Job: one long side of a seasoning trough that overhangs its posts. X counts from the free end, heights from the screw's axis, Y from the trough's centre.

The inner face is at Y 53, from height -52 to 86, and the wall ends at X 1,208. An end plate fills the first 20, with an M8 at height 69 and an M5 at -22, both at X 10. A hopper stands on top from X 951 on, its side landing at Y 56.5. Ahead of it, lids rest on the top edge. M10 deck bolts pass at X 1,111 and 1,173, Y 95. A dosing slide hangs below on M6 studs at X 128, 488 and 848, which travel from Y 80 to 106. A plastic rail inside has M5 screws at X 41, 464 and 887, height 45, and grows 2 mm at each end. An M5 for a filler block is at X 939, height 62. A stiffening angle takes M6 screws at (106, 3), (106, -23), (498, -8), (818, -8) and (1,115, -8).

This wall carries 190 N m at the posts. Food contact, 25 a year.

Everything here hangs on a tall web with something to stand on below and something to carry above, so the wall is a channel with both flanges turned outward, away from the food. I cut it from 2 mm 304 sheet and fold it with a 2 mm inside radius. The web alone has 2 × 138² / 6 = 6.3 cm³, which makes 30 MPa at the posts.

The foot flange reaches Y 120. That leaves metal outside the slide's slots, which are 7 wide and 32.4 long and so let the M6 studs travel their full 26 mm. The top flange reaches Y 74 and exists only from X 951, where it carries the hopper; ahead of that the lids need just a plain edge.

The plastic rail's middle screw has a round hole and fixes it. The two outer holes are slots 9 long, so the rail can grow without bowing. The angle's five holes are 8.7 across, to take pressed-in M6 nuts. The foot's outer corners are rounded by 3 mm for hands and hips.

The model, in FreeCAD:

```python
"""Far side wall. Its free end is at x = -18, so the brief's X is x + 18; z = 0 is the screw's axis."""

import FreeCAD as App
import Part
from FreeCAD import Vector

RAIL_Y = 95
POST_X = 1124
DECK_Z = 880
DECK_BOLT_DX = 31
SCREW_Z = 932
SHEET = 2
DECK_H, RIM_H = DECK_Z - SCREW_Z, 86
TIP_X, HOPPER_X, CASE_X = -18, 933, 1190
WALL_Y = 55
FOOT_Y = 120
RIM_Y = 74
INSIDE_Y = WALL_Y - SHEET
ANGLE_SCREWS = [(88, 3), (88, -23), (480, -8), (800, -8), (1097, -8)]
DECK_BOLT_XS = (POST_X - DECK_BOLT_DX, POST_X + DECK_BOLT_DX)
END_T = 20
END_BOLT_H, END_SCREW_H = 69, -22
FLANGE_X = TIP_X + END_T
SLIDE_RANGE = (-6, 20)  # across the trough; each end is set for the product's slope and fill
SLIDE_STUD_XS, SLIDE_STUD_Y = (110, 470, 830), 86
GRID_H = 33
GRID_RAIL = 20
RAIL_GROWTH = 2  # of each end of the acetal rails in a hot wash
GRID_RAIL_H = GRID_H + SHEET + GRID_RAIL / 2
GRID_SCREW_XS = (23, 446, 869)
CHOKE_SCREW = (921, 62)
CLEAR = {4: 4.5, 5: 5.5, 6: 6.6, 8: 9, 10: 11}
CLINCH = {4: (5.4, 7.9, 2), 5: (6.4, 8.7, 2), 6: (8.7, 11, 4)}


def block(xs, ys, zs):
    return Part.makeBox(xs[1] - xs[0], ys[1] - ys[0], zs[1] - zs[0], Vector(xs[0], ys[0], zs[0]))


def holes(d, spots):
    """Cylinders across the wall at (x, z)."""
    return [Part.makeCylinder(d / 2, FOOT_Y, Vector(x, 0, z), Vector(0, 1, 0)) for x, z in spots]


def slot(length, d, depth):
    """Slot of overall length along x, centred on the origin and extruded up."""
    a, r = (length - d) / 2, d / 2
    outline = [
        Part.LineSegment(Vector(-a, -r, 0), Vector(a, -r, 0)),
        Part.Arc(Vector(a, -r, 0), Vector(a + r, 0, 0), Vector(a, r, 0)),
        Part.LineSegment(Vector(a, r, 0), Vector(-a, r, 0)),
        Part.Arc(Vector(-a, r, 0), Vector(-a - r, 0, 0), Vector(-a, -r, 0)),
    ]
    return Part.Face(Part.Wire([g.toShape() for g in outline])).extrude(Vector(0, 0, depth))


def blunt(piece, *corners):
    """Rounds the corners of a level sheet that a hand or hip may meet."""
    edges = [e for e in piece.Edges if any(e.CenterOfMass.distanceToPoint(c) < 0.01 for c in corners)]
    return piece.makeFillet(3, edges)


def foot_holes():
    """The near foot carries the outlet grille, the far one has the slots of the slide."""
    cuts = [Part.makeCylinder(CLEAR[10] / 2, 3 * SHEET, Vector(x, RAIL_Y, DECK_H - SHEET)) for x in DECK_BOLT_XS]
    across = App.Rotation(Vector(0, 0, 1), 90)
    for x in SLIDE_STUD_XS:
        cut = slot(SLIDE_RANGE[1] - SLIDE_RANGE[0] + 6.4, CLEAR[6] + 0.4, 3 * SHEET)
        cut.Placement = App.Placement(Vector(x, SLIDE_STUD_Y + sum(SLIDE_RANGE) / 2, DECK_H - SHEET), across)
        cuts.append(cut)
    return cuts


rim_from = HOPPER_X
foot_from = FLANGE_X

# Folded sheet: foot, wall and rim
section = [
    (FOOT_Y, DECK_H),
    (INSIDE_Y, DECK_H),
    (INSIDE_Y, RIM_H),
    (RIM_Y, RIM_H),
    (RIM_Y, RIM_H - SHEET),
    (WALL_Y, RIM_H - SHEET),
    (WALL_Y, DECK_H + SHEET),
    (FOOT_Y, DECK_H + SHEET),
]
points = [Vector(TIP_X, y, z) for y, z in section]
wall = Part.Face(Part.makePolygon(points + points[:1])).extrude(Vector(CASE_X - TIP_X, 0, 0))
for y, r in ((WALL_Y, SHEET), (INSIDE_Y, 2 * SHEET)):
    bends = [e for e in wall.Edges if e.Length > 1000 and abs(e.CenterOfMass.y - y) < 0.01]
    wall = wall.makeFillet(r, bends)

wall = wall.cut(block((TIP_X, rim_from), (0, FOOT_Y), (RIM_H - 3 * SHEET, RIM_H)))
wall = wall.fuse(block((TIP_X, rim_from - SHEET), (INSIDE_Y, WALL_Y), (RIM_H - 3 * SHEET, RIM_H))).removeSplitter()
wall = wall.cut(block((TIP_X, foot_from), (0, FOOT_Y), (DECK_H, DECK_H + 3 * SHEET)))

cuts = foot_holes()
cuts += holes(CLINCH[6][0], ANGLE_SCREWS)
cuts += holes(CLEAR[8], [(TIP_X + END_T / 2, END_BOLT_H)])
cuts += holes(CLEAR[5], [(TIP_X + END_T / 2, END_SCREW_H), CHOKE_SCREW, (GRID_SCREW_XS[1], GRID_RAIL_H)])
for x in GRID_SCREW_XS[::2]:
    cut = slot(5 + 2 * RAIL_GROWTH, CLEAR[5], FOOT_Y)
    cut.Placement = App.Placement(Vector(x, FOOT_Y, GRID_RAIL_H), App.Rotation(Vector(1, 0, 0), 90))
    cuts.append(cut)
wall = wall.cut(cuts)

low = DECK_H + SHEET / 2
result = blunt(wall, Vector(foot_from, FOOT_Y, low), Vector(CASE_X, FOOT_Y, low))
Part.show(result)
```
